We need the housing for the operator's controls, across the front of a benchtop robot. Datum: x from the middle, y forward from the base's front face, h above the bench, in mm.

Behind it at y 0 is a cross member; M4 screws come through it at x ±120, h 118.6 and reach 7 mm forward. The deck behind ends level at h 130. The bottom plate fills h 20 to 21.9 and takes M4 at x 0 and ±180, y 38. End covers 1.5 thick bring the width to 450.

Facing the operator: a keypad 153 x 50 (cut-out 134 x 40, M3 studs 144 x 34 apart), three 19 mm push buttons and a 16 mm stop button that gets hit with 200 N. Lower down: a 9-pin D-sub (cut-out 20.7 x 11.6, screws 25 apart) and a snap-in rocker, 28 x 22. One M4 earth point is needed inside. Stay within y 80. 400 a year.

The housing has one section from end to end, so it is a 6063-T6 extrusion, 447 mm long, with the openings milled.

The controls need a face that can be read from above and pressed without a stretch. A 40 degree slope gives one 60 mm long, enough for the 50 mm keypad. It ends in a nose at y 64. The face below is set back 9 mm and carries socket and rocker.

Walls are 2.5 mm. A 200 N blow on the stop, taken by a strip 60 mm wide less its 16.5 mm hole, gives 200 x 60 / 4 = 3,000 N mm and 66 MPa, well below yield.

The section thickens where screws bite: a 7 mm lip against the cross member, a 5 mm flange over the bottom plate that also takes the earth screw, and three round bosses running the full length. Tapped M3 at both ends, the bosses hold the end covers without brackets.

CAD program (CadQuery, mm):

```python
"""Console. Its y runs backward, so the brief's y 64 is -64 here; z is the brief's h."""

import math
import cadquery as cq

pitch = {3: 0.5, 4: 0.7, 5: 0.8, 6: 1, 8: 1.25}
tap_drill = {3: 2.5, 4: 3.3, 5: 4.2, 6: 5, 8: 6.8}
clear = {3: 3.4, 4: 4.5, 5: 5.5, 6: 6.6, 8: 9}
gauge_16 = 1.52
gauge_14 = 1.9
base_x = 225
foot_h = 20
deck_z = 130
cross_h = 19.05
cross_top = deck_z - gauge_14
shelf_z = cross_top - cross_h
flange_z = foot_h + gauge_14
console_earth_x = 104
slope, slope_y, nose_y, nose_z, apron_y, console_wall = 40, -18, -64, 68, -55, 2.5
console_x = base_x - gauge_16
slope_drop = (slope_y - nose_y) * math.tan(math.radians(slope))
console_lip, console_screw_x, console_screw_z = 7, 120, cross_top - cross_h / 2
console_flange_y, console_bottom_screws = -28, [(x, -38) for x in (-180, 0, 180)]
console_end_screws = ((-17, 124), (-58.5, 80), (-49.5, 27))
keypad_x = -89
keypad_s = 30.5
keypad_cut = (134, 40)
keypad_studs = (72, 17)
button_s, button_xs, button_d, stop_x, stop_d = 32.5, (45, 84.5, 175.5), 19, 124, 16
socket_x, socket_z, rocker_x, rocker_z, rocker_cut = -144, 40, 144, 45, (28, 22)
dsub9 = 25
dsub_cut = (4.3, 11.6, 3.4)


def outline(plane, *points):
    """A closed polygon on the workplane; a third number rounds that corner."""
    path = plane
    for i, point in enumerate(points):
        p = cq.Vector(*point[:2])
        start = p
        if len(point) > 2:
            r = point[2]
            u = (cq.Vector(*points[i - 1][:2]) - p).normalized()
            v = (cq.Vector(*points[(i + 1) % len(points)][:2]) - p).normalized()
            half = u.getAngle(v) / 2
            start = p + u * (r / math.tan(half))
            middle = p + (u + v).normalized() * (r / math.sin(half) - r)
            end = p + v * (r / math.tan(half))
        path = path.lineTo(start.x, start.y) if i else path.moveTo(start.x, start.y)
        if len(point) > 2:
            path = path.threePointArc((middle.x, middle.y), (end.x, end.y))
    return path.close()


def both_sides(*points):
    """The right half of an outline, and its mirror image."""
    return (*points, *[(-p[0], *p[1:]) for p in reversed(points)])


def d_shape(plane, span, short, h, r, at=(0, 0)):
    """The outline of a D-sub shell, wide side down."""
    half = (span - short) / 2
    corner = half + r / math.tan(math.radians(40)) - r
    corners = both_sides((corner, -h / 2), (corner - h * math.tan(math.radians(10)), h / 2))
    return outline(plane, *[(at[0] + x, at[1] + y, r) for x, y in corners])


def rounded(width, height, r):
    return cq.Sketch().rect(width, height).vertices().fillet(r)


def four(a, b):
    return [(i * a, j * b) for i in (-1, 1) for j in (-1, 1)]


def around(centre, spots):
    return [(centre[0] + x, centre[1] + y) for x, y in spots]


slope_face = cq.Plane(
    origin=(0, slope_y, deck_z),
    xDir=(1, 0, 0),
    normal=(0, -math.sin(math.radians(slope)), math.cos(math.radians(slope))),
)
apron_face = cq.Plane(origin=(0, apron_y, 0), xDir=(1, 0, 0), normal=(0, -1, 0))
console_skin = (
    (0, deck_z, 0.6),
    (slope_y, deck_z, 4),
    (nose_y, deck_z - slope_drop, 4),
    (nose_y, nose_z, 2.5),
    (apron_y - 1.5, nose_z, 0.6),
    (apron_y - 1.5, nose_z - 4, 0.6),
    (apron_y, nose_z - 4, 0.6),
    (apron_y, foot_h, 1),
)
console_earth = (console_earth_x, console_bottom_screws[0][1])
keypad_stud_spots = around((keypad_x, -keypad_s), four(*keypad_studs))


def make_console():
    w = console_wall
    knee, chin = w * math.tan(math.radians(slope / 2)), w * math.tan(math.radians(45 - slope / 2))
    body = outline(
        cq.Workplane("YZ"),
        *console_skin,
        (apron_y + w, foot_h, 0.6),
        (apron_y + w, flange_z),
        (console_flange_y, flange_z, 1),
        (console_flange_y, flange_z + 5, 1),
        (apron_y + w, flange_z + 5, 2),
        (apron_y + w, nose_z + w, 2),
        (nose_y + w, nose_z + w, 1),
        (nose_y + w, deck_z - slope_drop - chin, 1.5),
        (slope_y + knee, deck_z - w, 1.5),
        (-console_lip, deck_z - w, 2),
        (-console_lip, shelf_z + 3, 1),
        (0, shelf_z + 3, 1),
    ).extrude(console_x, both=True)
    # screw bosses
    body = body.union(cq.Workplane("YZ").pushPoints(console_end_screws).circle(4).extrude(console_x, both=True))

    # keypad, buttons and stop, through the slope
    body = body.cut(
        cq.Workplane(slope_face)
        .pushPoints([(keypad_x, -keypad_s)])
        .placeSketch(rounded(*keypad_cut, 3.5))
        .extrude(-w - 1)
    )
    for spots, d in (
        (keypad_stud_spots, clear[3]),
        ([(x, -button_s) for x in button_xs], button_d + 0.5),
        ([(stop_x, -button_s)], stop_d + 0.5),
    ):
        body = body.cut(cq.Workplane(slope_face).pushPoints(spots).circle(d / 2).extrude(-w - 1))

    # socket and rocker, through the apron
    body = body.cut(d_shape(cq.Workplane(apron_face), dsub9, *dsub_cut, (socket_x, socket_z)).extrude(-w))
    body = body.cut(
        cq.Workplane(apron_face)
        .pushPoints([(rocker_x, rocker_z)])
        .placeSketch(rounded(*rocker_cut, 1.8))
        .extrude(-w)
    )
    body = body.cut(
        cq.Workplane(apron_face)
        .pushPoints([(socket_x + s * dsub9 / 2, socket_z) for s in (-1, 1)])
        .circle(3.2 / 2)
        .extrude(-w)
    )

    # screws in the back lip and the bottom flange
    body = body.cut(
        cq.Workplane("XZ")
        .pushPoints([(s * console_screw_x, console_screw_z) for s in (-1, 1)])
        .circle(4 / 2)
        .extrude(console_lip)
    )
    body = body.cut(
        cq.Workplane("XY", origin=(0, 0, flange_z))
        .pushPoints([*console_bottom_screws, console_earth])
        .circle(4 / 2)
        .extrude(5)
    )

    # tapped holes in the ends
    for s in (-1, 1):
        for d, depth in ((3, 8), (tap_drill[3], 8 + 3 * pitch[3])):
            body = body.cut(
                cq.Workplane("YZ", origin=(s * console_x, 0, 0))
                .pushPoints(console_end_screws)
                .circle(d / 2)
                .extrude(-s * depth)
            )
    return body


result = make_console()
```
